Two hundred of these a year carry the keyboard of a welding desk on a drawer that slides out 200 mm. The keyboard measures 440 by 135 by 22 mm, and the operator's wrists add about 50 N.

The tray rests on the flat tops of two ball-bearing slides, 240 mm to each side of its middle. Each slide has M4 threads 66.8 and 256.8 mm behind the tray's front edge. A separate front panel, 636 mm wide and 63 high, is welded against that front edge. The whole drawer passes through an opening 640 mm wide and 68 high, whose lower edge lies 10 mm below the slides' tops. Nothing on the tray may roll off into the desk.

The panel closes the front, so the tray needs walls on only three sides. I fold left, right and rear up to 42 mm from one laser-cut blank of 1.21 mm DC01. The walls keep things in. The rear one also stiffens the thin floor where it spans 480 mm between the slides, as the welded panel does at the front; the side walls run along the slides and add nothing to that span. The floor runs flat to the front edge, where it meets the panel for welding.

A width of 600 mm leaves 20 mm on each side of the opening. The walls end 52 mm above its lower edge, 16 mm below the top. A depth of 290 mm holds the keyboard with room in front for the wrists, and covers the rear screws with 33 mm to spare.

Four 4.5 mm holes take M4 screws from above, with a little play to set the slides parallel. The rear corners are left open, which saves welding and grinding.

The model, in OpenSCAD:

```openscad
/*
Drawer tray, about the middle of its underside, with its rear towards +Y.

TRAY_SCREWS and TRAY_Y count from the desk's front face, which lies 6.79 behind the tray's front edge.
*/

$fn = 96;

CLEARANCE = 4.5;  // M4
DRAWER_T = 1.21;
DRAWER_PROUD = 8;
TRAY = [600, 290, 42];
SLIDE_X = 240;
TRAY_SCREWS = [60, 250];
TRAY_Y = TRAY[1] / 2 + DRAWER_T - DRAWER_PROUD;
eps = 0.01;

// A rectangle between two corners, its lower right corner rounded.
module rounded(low, high, r) {
    size = high - low;
    hull() {
        translate(low) square([size[0] - r, size[1]]);
        translate([low[0], low[1] + r]) square([size[0], size[1] - r]);
        translate([high[0] - r, low[1] + r]) circle(r);
    }
}

// The section of a bent sheet: flat from start to end, folded up to depth at the end; its inside radius is t.
module band(start, end, depth, t) {
    difference() {
        rounded([start, 0], [end, depth], 2 * t);
        rounded([start - eps, t], [end - t, depth + eps], t);
    }
}

// A sheet w by h on z = 0, folded up to depth along the rear and both ends, with open corners.
module pan(w, h, depth, t) {
    inset = 2 * t + 0.5;

    translate([0, h / 2 - inset, 0])
        rotate([90, 0, 0])
            linear_extrude(h - inset)
                for (side = [0, 1])
                    mirror([side, 0]) band(-1, w / 2, depth, t);

    translate([inset - w / 2, 0, 0])
        rotate([90, 0, 90])
            linear_extrude(w - 2 * inset)
                band(-h / 2, h / 2, depth, t);
}

difference() {
    pan(TRAY[0], TRAY[1], TRAY[2], DRAWER_T);
    for (s = [-1, 1], y = TRAY_SCREWS)
        translate([s * SLIDE_X, y - TRAY_Y, -eps])
            cylinder(d = CLEARANCE, h = DRAWER_T + 2 * eps);
}
```
